The forearm carries the wrist and its pitch drive. Datum: wrist centre; x forward, y left, z up, mm.

- Roll drive's output: Ø75, x −237, eight M4 on Ø40 from 22.5°; Ø26 cable tube; fixed ring ends at −254.5.
- Wrist: hub 78 wide, radius 36; tail Ø66, sweeps radius 62.
- Pitch reducer, y −47: Ø60, eight M3 on Ø69 from 0°.
- Trunnion, y 47: Ø38, three M3 on Ø48 from 0°, two on Ø53 at ±45°.
- Motor 40 square, lead outlet to x −162; its plate 44×68, y −40: M4 at (−135, ±28).
- Covers, y ±47, from x −225: M3 at (−217, ±32), (−154, ±43), (−89, ±46); right (−28, ±41), (36, ±21); left M5 (−55, ±11).
- Top: M8×1 fittings (−160, ±11); tag, M3 at x −246, −234.
- Cable ties: M4 at (−150, −33, 27), (−128, 30, −32).
- Zero notches, 3 wide: rear left; left cheek.

Peak bending at the roll output: 95 N m. Dusty. 300 yearly.

Motor, belt and cables must go in from the sides, so the forearm is a box that is open left and right, with a fork in front. Sand-cast A356 gives box, fork and screw lugs in one piece with 4 mm walls. All seats are milled.

The rear wall takes the bending. On eight M4 it makes 4 × 95 / (8 × 0.040) = 1.2 kN a screw, which M4 screws of class 12.9 hold easily. They sit on 6 mm of metal and are tightened from the fork, through a bore of 49.5 mm that just passes their heads. A 50 mm sealing cap closes it.

The fork is 81 mm wide, 1.5 mm clear of the wrist's hub on each side, and its root is at x −82, behind the sweeping tail. The cheeks are 6.5 mm thick. On the left, a boss for the M5 screws stands 4.5 mm into the fork; it lies behind the hub and clears the tail's side by 3 mm. Reducer and trunnion are centred in bores through them, on one axis. The motor plate lies in a milled pocket, 52 × 72 mm, which leaves it 4 mm either way, more than the 2 mm that its slots allow for tensioning the belt.

The model, in CadQuery:

```python
"""Forearm."""

import cadquery as cq
import math

PITCH = {3: 0.5, 4: 0.7, 5: 0.8, 8: 1.25}


def up(z, x=0, y=0):
    return cq.Plane((x, y, z), (1, 0, 0), (0, 0, 1))


def left(out, x=0, z=0):
    return cq.Plane((x, out, z), (1, 0, 0), (0, 1, 0))


def right(out, x=0, z=0):
    return cq.Plane((x, -out, z), (1, 0, 0), (0, -1, 0))


def front(x, y=0, z=0):
    return cq.Plane((x, y, z), (0, 1, 0), (1, 0, 0))


def rear(x, y=0, z=0):
    return cq.Plane((x, y, z), (0, -1, 0), (-1, 0, 0))


def offset(plane, distance):
    return cq.Plane(plane.origin + plane.zDir * distance, plane.xDir, plane.zDir)


def polar(r, angle):
    return r * math.cos(math.radians(angle)), r * math.sin(math.radians(angle))


def circle_of(count, d, first=0):
    return tuple(polar(d / 2, first + 360 * k / count) for k in range(count))


def both_sides(*points):
    return (*points, *((u, -v) for u, v in points[::-1]))


FORE_L = 445
DRAFT = 1.5
# station, low, high, half width, left and right corner radius, low and high ovalness
FORE_ROWS = (
    (-254, -53, 53, 53, 24, 24, 1, 1), (-225, -54, 54, 58, 24, 24, 0.75, 0.75), (-180, -56, 56, 64, 24, 24, 0.5, 0.5),
    (-130, -57, 57, 66, 21, 21, 0.35, 0.35), (-70, -55, 55, 66, 18, 18, 0.22, 0.22), (0, -47, 47, 66, 14, 14, 0.1, 0.1))
FORE_WALL = 4
J4_REDUCER_L, J4_REDUCER_OUTPUT_D = 34, 75
J5_REDUCER_FLANGE, J5_REDUCER_CIRCLE, J5_REDUCER_BODY_D = 4, 69, 60
J4_TUBE_D = 24
ELBOW_NOSE = 174
MOTOR_PLATE_T = 4
RING_D = 106
FORE_START, FORE_GAP, FORE_CROTCH, FORE_SIDE, FORE_COVER_FROM = -254, 40.5, -82, 47, -225
J4_OUT_X = ELBOW_NOSE + J4_REDUCER_L - FORE_L
J4_OUT_GRIP = 6
J4_OUT_PLANE = front(J4_OUT_X + J4_OUT_GRIP)
J4_TUBE_SEAT, DRIVER_WAY = J4_TUBE_D + 2, 49.5
J5_MOTOR_X = -135
J5_MOTOR_Y = 40
J5_POCKET = (52, 72)
J5_POCKET_R = 7
AIR_SPOT = 16
TAG_FLAT = (23, 10)
TAG_FLAT_R = 4.5
MOUNT_FLOOR = 1.6
MOUNT_BOSS_D = 16
COVER_LUG_W = 11
MARK_W = 3
MARK_DEPTH = 1.5
MARK_L = 8

# Round recesses: plane, diameter, depth, lead-in
J4_OUT_SEAT = (rear(FORE_START), J4_REDUCER_OUTPUT_D, J4_OUT_X - FORE_START, 0.5)
CAP_SEAT = (front(FORE_CROTCH + 1), 50, 9, 0)
CAP_START = (front(FORE_CROTCH + 1), 50.5, 2.5, 0)  # squares the cap before it is pressed
J5_BORE = (right(FORE_SIDE), J5_REDUCER_BODY_D, 8, 0.5)
J5_TRUNNION_BORE = (left(FORE_SIDE), 38, 8, 0.5)

# Screws: plane that the heads bear on, points, size, length, grip
FORE_COVER_POINTS = both_sides((-217, 32), (-154, 43), (-89, 46))
BELT_COVER = (right(FORE_SIDE + 4), FORE_COVER_POINTS, 3, 10, 4)
CABLE_COVER = (left(FORE_SIDE + 4), FORE_COVER_POINTS, 3, 10, 4)
NOSE_SCREWS = (right(FORE_SIDE + 7), both_sides((-28, 41), polar(42, 30)), 3, 12, 7)
FORE_POST = (left(-33, -150, 27), ((0, 0),), 4, 6, 0)
CHEEK_SCREWS = (left(FORE_SIDE + 6), both_sides((-55, 11)), 5, 16, 6)
J5_CASE = (right(FORE_SIDE + J5_REDUCER_FLANGE), circle_of(8, J5_REDUCER_CIRCLE), 3, 10, J5_REDUCER_FLANGE)
J5_PLATE = (right(J5_MOTOR_Y + MOTOR_PLATE_T, J5_MOTOR_X), both_sides((0, 28)), 4, 10, MOTOR_PLATE_T)
J5_TRUNNION = (left(FORE_SIDE + 2), circle_of(3, 48), 3, 8, 2)
J5_CAP_HOLES = circle_of(12, 53, 45)
J5_CAP_LONG = (left(62), J5_CAP_HOLES[::9], 3, 20, 15)  # through cover and trunnion into the cheek
J4_TAG = (up(54.5, -240), ((-6, 0), (6, 0)), 3, 5, 1.5)
AIR_OUTLETS = (up(55, -160), both_sides((0, 11)), 8, 10, 0)
FORE_LUG_AT = cq.Plane((-128, 30, -32), (0, 0, -1), (0, 1, 0))
FORE_LUG = (12, 8)  # width and thickness
FORE_MOUNT = (offset(FORE_LUG_AT, MOUNT_FLOOR), ((0, 0),), 4, 8, MOUNT_FLOOR)


def block(x, y, z):
    """A box between two limits on each axis."""
    return cq.Workplane("XY", origin=(x[0], y[0], z[0])).box(x[1] - x[0], y[1] - y[0], z[1] - z[0], centered=False)


def rod(plane, d, depth, points=((0, 0),)):
    """Cylinders that reach from the plane down."""
    return cq.Workplane(plane).pushPoints(points).circle(d / 2).extrude(-depth)


def slab(plane, size, radius, depth):
    """A rounded rectangle that reaches from the plane down."""
    outline = cq.Sketch().rect(*size).vertices().fillet(radius)
    return cq.Workplane(plane).placeSketch(outline).extrude(-depth)


def bore(plane, d, depth, lead):
    """A round recess below its plane, with a lead-in."""
    r = d / 2
    mouth = [(r, -lead), (r + lead + 0.2, 0.2)] if lead else [(r, 0.2)]
    section = cq.Plane(plane.origin, plane.xDir, plane.xDir.cross(plane.zDir))
    return (
        cq.Workplane(section)
        .polyline([(0, -depth), (r, -depth), *mouth, (0, 0.2)])
        .close()
        .revolve(360, (0, 0, 0), (0, 1, 0))
    )


def tap(plane, points, size, length, grip, through=0):
    """Threaded holes under the joint face, each with its drilled hole."""
    face = offset(plane, -grip)
    if through:
        return rod(face, size, through, points)
    thread = length - grip + 1.5 * PITCH[size]
    hole = thread + 1.5 * PITCH[size] + 0.1
    return rod(face, size, thread, points).union(rod(face, round(size - PITCH[size], 1), hole, points))


def notch(plane, r, angle, run=10):
    """Open outward from its root at r."""
    return (
        cq.Workplane(offset(plane, 0.2))
        .pushPoints([polar(r + run / 2, angle)])
        .slot2D(run, MARK_W, angle)
        .extrude(-MARK_L - 0.2)
    )


def quadrant(half, wide, r, oval):
    """Control points of a quarter section, from the parting line to the middle of the side: a drafted, rounded box blended with an ellipse."""
    flank = wide - 1.15 * r
    edge = half - math.tan(math.radians(DRAFT)) * flank
    box = [(half, 0), ((5 * half + edge) / 6, flank / 6), ((half + edge) / 2, flank / 2), (edge, flank),
           (edge - 0.02 * r, wide - 0.42 * r), (edge - 0.42 * r, wide), (edge - 1.15 * r, wide), (0, wide)]
    grow = 3 / (2 + math.cos(math.radians(15)))
    ellipse = [(half, 0), (half, wide * math.radians(5)),
               *((half * u, wide * v) for u, v in (polar(grow, a) for a in range(15, 91, 15)))]
    return [(u + oval * (p - u), v + oval * (q - v)) for (u, v), (p, q) in zip(box, ellipse)]


def half_section(row, side):
    """A cubic spline with unit knot spans, drawn through its points at the knots."""
    station, low, high, wide, r_left, r_right, oval_low, oval_high = row
    mid, half, r = (low + high) / 2, (high - low) / 2, r_left if side > 0 else r_right
    outline = [(mid + u, v) for u, v in quadrant(half, wide, r, oval_high)]
    outline += [(mid - u, v) for u, v in quadrant(half, wide, r, oval_low)[-2::-1]]
    p = [cq.Vector(station, side * v, u) for u, v in outline[::side]]
    points = [
        p[0],
        p[1] * (1 / 4) + p[2] * (7 / 12) + p[3] * (1 / 6),
        *(p[k] * (1 / 6) + p[k + 1] * (2 / 3) + p[k + 2] * (1 / 6) for k in range(2, 11)),
        p[11] * (1 / 6) + p[12] * (7 / 12) + p[13] * (1 / 4),
        p[14],
    ]
    tangents = [(p[1] - p[0]) * 3, (p[14] - p[13]) * 3]
    return cq.Edge.makeSpline(points, tangents=tangents, parameters=[float(k) for k in range(13)], scale=False)


def even(rows, count=20):
    """Rows at even steps, on curves that pass through the given ones and never overshoot them."""
    steps = [math.hypot(b[0] - a[0], max(abs(v - u) for u, v in zip(a[1:4], b[1:4]))) for a, b in zip(rows, rows[1:])]
    rates = [[(v - u) / h for u, v in zip(a, b)] for a, b, h in zip(rows, rows[1:], steps)]
    slopes = [rates[0], *([2 * p * q / (p + q) if p * q > 0 else 0 for p, q in zip(a, b)] for a, b in zip(rates, rates[1:])), [1] + [0] * 7]
    out = []
    for i in range(count):
        s, k = i * sum(steps) / (count - 1), 0
        while k < len(steps) - 1 and s > steps[k]:
            s, k = s - steps[k], k + 1
        t, h = s / steps[k], steps[k]
        out.append([(1 + 2 * t) * (1 - t) ** 2 * a + t * (1 - t) ** 2 * h * p + t * t * (3 - 2 * t) * b + t * t * (t - 1) * h * q
                    for a, b, p, q in zip(rows[k], rows[k + 1], slopes[k], slopes[k + 1])])
    return out


def inset(rows, wall):
    """The rows of the room inside a wall."""
    out = []
    for k, row in enumerate(rows):
        a, b = rows[max(k - 1, 0)], rows[min(k + 1, len(rows) - 1)]
        if k == len(rows) - 1:
            low = high = wide = wall
        else:
            low, high, wide = (wall * math.hypot(1, (b[i] - a[i]) / (b[0] - a[0])) for i in (1, 2, 3))
        out.append((row[0], row[1] + low, row[2] - high, row[3] - wide, row[4] - wall, row[5] - wall, *row[6:]))
    return out


def body(rows):
    """A smooth solid through the rows."""
    sections = [cq.Wire.assembleEdges([half_section(row, 1), half_section(row, -1)]) for row in even(rows)]
    return cq.Workplane(obj=cq.Solid.makeLoft(sections))


def barrel(row):
    """A barrel about y that closes the last end."""
    a, b = half_section(row, 1).trim(0, 6), half_section(row, -1).trim(6, 12)
    outline = cq.Wire.assembleEdges([b, a, cq.Edge.makeLine(a.endPoint(), b.startPoint())])
    return cq.Workplane(obj=cq.Solid.revolve(outline, [], 180, cq.Vector(0, 0, 0), cq.Vector(0, 1, 0)))


# All that lies to the right of a side face and beyond its step, which leans for draft
side = (
    cq.Workplane("XY", origin=(0, 0, -200))
    .polyline([(FORE_COVER_FROM, -FORE_SIDE), (600, -FORE_SIDE), (600, -FORE_SIDE - 60), (FORE_COVER_FROM - 1.3, -FORE_SIDE - 60)])
    .close()
    .extrude(400)
)
skin = body(FORE_ROWS).union(barrel(FORE_ROWS[-1])).cut(side).cut(side.mirror("XZ"))

# The gap for the wrist, less the bosses of the cheek screws
fork = (
    cq.Workplane("XY")
    .polyline([(FORE_CROTCH, 0), (FORE_CROTCH + 1.5, -FORE_GAP), (90, -FORE_GAP), (90, FORE_GAP), (FORE_CROTCH + 1.5, FORE_GAP)])
    .close()
    .extrude(90, both=True)
    .cut(slab(left(FORE_GAP + 1, -69), (44, 40), 8, 5.5))
)

# Open to both sides, with a web for the J5 motor and lugs for the covers and a tie mount; the rear lugs run into the end wall
room = (
    body(inset(FORE_ROWS, FORE_WALL))
    .intersect(block((J4_OUT_X + 8, FORE_CROTCH - 7), (-FORE_SIDE - 3, FORE_SIDE + 3), (-70, 70)))
    .cut(block((-240, FORE_COVER_FROM + 4), (FORE_SIDE - 5, 70), (-70, 70)))
    .cut(block((-240, FORE_COVER_FROM + 4), (-70, 5 - FORE_SIDE), (-70, 70)))
    .cut(block((-176, 0), (-70, 8 - J5_MOTOR_Y), (-70, 70)))
    .union(slab(right(FORE_SIDE + 3, J5_MOTOR_X - 3), (56, 43), 4, 20))
    .union(slab(right(FORE_SIDE + 3, J5_MOTOR_X), (J5_POCKET[0] + 14, J5_POCKET[1] + 2), 8, FORE_SIDE + 3 - J5_MOTOR_Y - 2))
    .cut(block((-172, -148), (-22, 22), (50, 70)))
)
for plane in (left(FORE_SIDE - 12), right(FORE_SIDE - 12)):
    lugs = (
        cq.Workplane(plane)
        .pushPoints([(x, z + math.copysign(10, z)) for x, z in FORE_COVER_POINTS])
        .slot2D(20 + COVER_LUG_W, COVER_LUG_W, 90)
        .extrude(20)
    )
    rear_lugs = (
        cq.Workplane(plane)
        .pushPoints([(x - 10, z + math.copysign(10, z)) for x, z in both_sides(FORE_COVER_POINTS[0])])
        .rect(20, 20 + COVER_LUG_W)
        .extrude(20)
    )
    room = room.cut(lugs).cut(rear_lugs)
tie_lug = (
    cq.Workplane(offset(FORE_LUG_AT, -FORE_LUG[1]))
    .center(10, 0)
    .slot2D(20 + FORE_LUG[0], FORE_LUG[0])
    .extrude(FORE_LUG[1] - 1)
)
room = room.cut(tie_lug).cut(rod(FORE_LUG_AT, MOUNT_BOSS_D, FORE_LUG[1]))

forearm = skin.cut(fork).cut(room)
for seat in (J4_OUT_SEAT, CAP_SEAT, CAP_START, J5_BORE, J5_TRUNNION_BORE):
    forearm = forearm.cut(bore(*seat))
forearm = (
    forearm
    .cut(rod(front(FORE_CROTCH + 3), DRIVER_WAY, FORE_CROTCH + 3 - J4_OUT_PLANE.origin.x))
    .cut(rod(J4_OUT_PLANE, J4_TUBE_SEAT, J4_OUT_GRIP))
    .cut(rod(J4_OUT_PLANE, 4.5, J4_OUT_GRIP, circle_of(8, 40, 22.5)))
    .cut(slab(right(FORE_SIDE, J5_MOTOR_X), J5_POCKET, J5_POCKET_R, FORE_SIDE - J5_MOTOR_Y))
    .cut(rod(offset(AIR_OUTLETS[0], 5), AIR_SPOT, 5, AIR_OUTLETS[1]))
    .cut(slab(offset(J4_TAG[0], 5 - J4_TAG[4]), TAG_FLAT, TAG_FLAT_R, 5))
)
for screws in (BELT_COVER, CABLE_COVER, J4_TAG):
    forearm = forearm.cut(tap(*screws))
for screws in (J5_CASE, J5_TRUNNION, J5_PLATE, NOSE_SCREWS, J5_CAP_LONG):
    forearm = forearm.cut(tap(*screws, through=8))
forearm = forearm.cut(rod(offset(FORE_POST[0], 3), 9.5, 3))
for screws in (FORE_POST, FORE_MOUNT):
    forearm = forearm.cut(tap(*screws, through=8))
forearm = forearm.cut(notch(rear(FORE_START), RING_D / 2 - MARK_DEPTH, 180)).cut(notch(left(FORE_SIDE), 44, 0))
for screws in (CHEEK_SCREWS, AIR_OUTLETS):
    forearm = forearm.cut(tap(*screws, through=13))

result = forearm
```
